- Covers the front of a robot's deck, holds two lamps and a driving camera, and keeps hose streams off a battery vent while letting its gas out.
- Datum: the deck's front edge, middle line and top face.
- Deck: 350 mm wide. Screw heads at 15 mm back, 64 to each side, and 35 back, 148 to each side, are to be covered.
- Vent: 56 mm diameter, 22 high, 61 mm back on the middle line; free area 6 cm².
- Lamps and camera: 32 mm threaded barrels that reach 30 mm behind the front face, 42 mm bezels, nuts inside; at 0 and 88 mm to each side, 29 mm up.
- Their leads come up through a grommet in the deck, 34 mm across, 73 mm back and 60 to the left, which is to be covered too.
- Fixing points: M4 threads in the deck, 122 mm to each side, 23 and 61 mm back.
- A battery hatch begins 97 mm back.
- Rain, hose spray, knocks; no close fire. 20 a year.

Twenty hoods a year don't pay for a mould, and a rounded steel box would need much welding. Printed PA12 gives the shape, the posts and the slots in one piece; it is then filled and painted. Walls are 3 mm.

The hood is 338 wide, 94 long and 64 high. Its front stands 1 mm behind the deck's edge. There the camera's barrel ends 2 mm in front of the vent, a gap for the tolerances of print, camera and vent. At a length of 92 the two would touch, so the front can't move further back. Three 32.6 mm holes take the barrels.

Gas leaves through six slots of 30 x 4 mm, high in the front between the bezels. Together they open 7 cm², more than the vent itself. Two more slots at the foot drain what gets in.

The hood hides screws of the deck, so it must come off from outside. Four posts of 11 mm run from deck to roof, each with a 5 mm hole for a long M4 screw from above. They carry the clamping force past the thin roof.

CAD program (build123d, mm):

```python
"""Nose hood. x = 0 is the deck's middle line and z = 0 its top face; y runs forward, with the deck's front edge at y = 400."""

from build123d import *

HOOD_W, HOOD_Y0, HOOD_L, HOOD_H, HOOD_R, HOOD_BACK_R, HOOD_FRONT_R = 338, 305, 94, 64, 32, 26, 6  # the length keeps the camera's barrel 2 clear of the vent
HOOD_SCREWS = [(sx * 122, y) for sx in (-1, 1) for y in (339, 377)]
HOOD_EYES, HOOD_EYE_Z, BARREL_D = (-88, 0, 88), 29, 32
HOOD_SLOT, HOOD_SLOT_X, HOOD_SLOT_ZS = (30, 4), 44, (1, 38, 46, 54)  # the lowest pair are drains
SHELL_T = 3  # printed walls


def outline(points, plane=Plane.XY):
    """A closed sketch through points (x, y), or (x, y, corner radius)."""
    with BuildSketch() as sketch:
        Polygon(*[p[:2] for p in points], align=None)
        for x, y, *radius in points:
            if radius:
                fillet(sketch.vertices().sort_by_distance((x, y, 0))[0], radius[0])
    return plane * sketch.sketch


def face_at(origin, out):
    """A plane on a face whose outward normal is out."""
    return Plane(origin, z_dir=out)


def rod(d, origin, way, length, mode=Mode.ADD):
    add(Solid.make_cylinder(d / 2, length, face_at(origin, way)), mode=mode)


def holes(d, places, way, depth):
    add([Solid.make_cylinder(d / 2, depth, face_at(p, way)) for p in places], mode=Mode.SUBTRACT)


def on_z(spots, z):
    return [(x, y, z) for x, y in spots]


Y = (0, 1, 0)
Z = (0, 0, 1)
BACK = (0, -1, 0)


def cowl(wall):
    """The nose hood's body, made smaller all round by wall."""
    x, z = HOOD_W / 2 - wall, HOOD_H - wall
    with BuildPart() as body:
        section = outline([(-x, 0), (x, 0), (x, z, HOOD_R - wall), (-x, z, HOOD_R - wall)], Plane.XZ.offset(-HOOD_Y0 - wall))
        extrude(section, HOOD_L - 2 * wall, dir=Y)
        for end, radius in ((0, HOOD_BACK_R), (-1, HOOD_FRONT_R)):
            fillet([e for e in body.faces().sort_by(Axis.Y)[end].edges() if e.center().Z > 1], radius - wall)
    return body.part


with BuildPart() as hood:
    add(cowl(0))
    add(cowl(SHELL_T), mode=Mode.SUBTRACT)
    for at in on_z(HOOD_SCREWS, 0):  # screwed down from above, as it covers screws of the deck
        rod(11, at, Z, HOOD_H - 1)
    holes(5, on_z(HOOD_SCREWS, 0), Z, HOOD_H)
    holes(BARREL_D + 0.6, [(x, HOOD_Y0 + HOOD_L, HOOD_EYE_Z) for x in HOOD_EYES], BACK, SHELL_T)
    with BuildSketch(Plane.XZ.offset(-HOOD_Y0 - HOOD_L)):
        with Locations(*[(sx * HOOD_SLOT_X, z) for sx in (-1, 1) for z in HOOD_SLOT_ZS]):
            SlotOverall(*HOOD_SLOT)
    extrude(amount=SHELL_T, mode=Mode.SUBTRACT)

result = hood.part
```
